A cylinder's spherical rod eye sits on a 35 mm pin between two steel plates that stand 80 mm apart. Its ball is 43 mm wide, with flat end faces of 44 mm diameter; the eye's outer ring is 28 mm wide and must stay free to tilt. Design the piece that goes on the pin at each side and keeps the eye in the middle. The pin takes the cylinder's pull, so only small sideways forces reach this piece. The eye must not be clamped. It works indoors in dust, and 300 are needed a year.

Only position matters here, so a plain sleeve will do. It is turned from bar of free-cutting steel and zinc plated against rust.

The space on each side is (80 - 43) / 2 = 18.5 mm. I make the sleeve 18.1 mm long, so 0.8 mm of play is left in all. Welding can draw the plates in by 1 mm, though, and the sleeves would then be 0.2 mm too long together and pinch the ball. So the gap is measured at the pin once the plates are welded, and where it is under 79.5 mm, both sleeves are faced to (gap - 43) / 2 - 0.4 mm before they go in. The bore is 35.5 mm, which slides over the pin without a fit to hold.

The outside is 44 mm, the same as the ball's end face. The sleeve thus bears on the whole face and doesn't reach out over the eye's ring when that tilts. The wall is 4.25 mm. All four edges have 0.5 mm chamfers, so either end can go in first.

CAD program (OpenSCAD, mm):

```openscad
// Eye spacer.

$fn = 96;

EDGE = 0.5;
TAIL_PIN = 35;
EYE_PLAY = 0.4;
EYE_WIDE = 43;
SPACER_D = 44;
SPACER_BORE = TAIL_PIN + 0.5;
ARM_WIDE = 80;

SPACER_LONG = (ARM_WIDE - EYE_WIDE) / 2 - EYE_PLAY;

// Round tube standing on z = 0, with all four rims chamfered.
module tube(d, bore, long, edge) {
    ro = d / 2;
    ri = bore / 2;
    rotate_extrude()
        polygon([
            [ri + edge, 0],
            [ro - edge, 0],
            [ro, edge],
            [ro, long - edge],
            [ro - edge, long],
            [ri + edge, long],
            [ri, long - edge],
            [ri, edge]
        ]);
}

tube(SPACER_D, SPACER_BORE, SPACER_LONG, EDGE);
```
